In a folding arm, a brace keeps the elbow at its working angle. This pin joins the brace to the upper link. One a year.

Stack along the pin, from the link's rear face:
- 0 to 12 mm: the link, a box tube with 1.5 mm walls and 6 mm holes in both;
- 12 to 29 mm: a loose spacer tube with a 6.4 mm bore;
- 29 to 31 mm: the brace, whose 6 mm eye turns on the pin.

A sliding carrier passes across the link's rear face at a distance of 1 mm, right over the pin's end. It must never catch there, even if the pin has shifted.

When the arm lands, the brace pulls sideways with about 700 N for a moment. The elbow is folded only for transport, and the pin should come out for service.

The brace pulls 18.75 mm away from the tube's nearer wall, so the pin is a cantilever. At 5.95 mm diameter it bends at 700 × 18.75 / 20.7 = 630 N/mm². Soft stainless would stay bent, so it is 420, turned, hardened and ground.

The carrier leaves 1 mm at the rear, so the head is only 0.8 mm thick, on 8 mm diameter. At the other end an E-clip sits in a 4 mm groove, which starts 31.3 mm from the head. That is the stack of 31 mm plus 0.3 mm for the brace to turn freely.

With the groove's own clearance the pin can float 0.35 mm, and the head may then stand 0.15 mm into the carrier's path. A 0.6 mm chamfer round the head deals with that: the carrier meets a slope and pushes the pin home.

The tail runs 1.5 mm past the groove and has a 0.5 mm lead for threading it through the stack.

The part in build123d (millimetres):

```python
"""Brace pin."""

from build123d import *

LOW = (Align.CENTER, Align.CENTER, Align.MIN)
HIGH = (Align.CENTER, Align.CENTER, Align.MAX)
PLAY = 0.05  # running clearance, taken off the pins
CLIPS = {3: (2.3, 6, 0.6), 4: (3.2, 7, 0.6), 6: (4, 9, 0.7)}  # DIN 6799, by pin: groove, outside, thickness
PIN_HEADS, PIN_HEAD_T, PIN_LEAD = {3: 5, 4: 6, 6: 8}, 0.8, 0.5
PIN_END, END_PLAY = 1.5, 0.3  # pin beyond its groove; room between its head and its clip
LINK_W = 16
PIVOT_D = 6
MAST_T = 12
MAST_Y = 15
MAST_BACK = MAST_Y + MAST_T / 2
BRACE_T = 2
BRACE_PIN = (PIVOT_D, LINK_W / 2 + MAST_BACK + BRACE_T + END_PLAY, PIN_END)  # its thin head passes under the carrier
BRACE_PIN_CROWN = 0.6  # a chamfer on that head, by which the carrier pushes the pin home


def clip_groove(diameter, grip):
    return grip, grip + CLIPS[diameter][2] + 0.05


def headed_pin(diameter, grip, tail, lead=PIN_LEAD):
    """Along z, from the underside of its head."""
    start, end = clip_groove(diameter, grip)
    with BuildPart() as pin:
        Cylinder((diameter - PLAY) / 2, end + tail, align=LOW)
        chamfer(pin.edges().sort_by(Axis.Z)[-1], lead)
        Cylinder(PIN_HEADS[diameter] / 2, PIN_HEAD_T, align=HIGH)
        with BuildSketch(Plane.XY.offset(start)):
            Circle(diameter)
            Circle(CLIPS[diameter][0] / 2, mode=Mode.SUBTRACT)
        extrude(amount=end - start, mode=Mode.SUBTRACT)
    return pin.part


with BuildPart() as pin:
    add(headed_pin(*BRACE_PIN))
    chamfer(pin.edges().sort_by(Axis.Z)[0], BRACE_PIN_CROWN)

result = pin.part
```
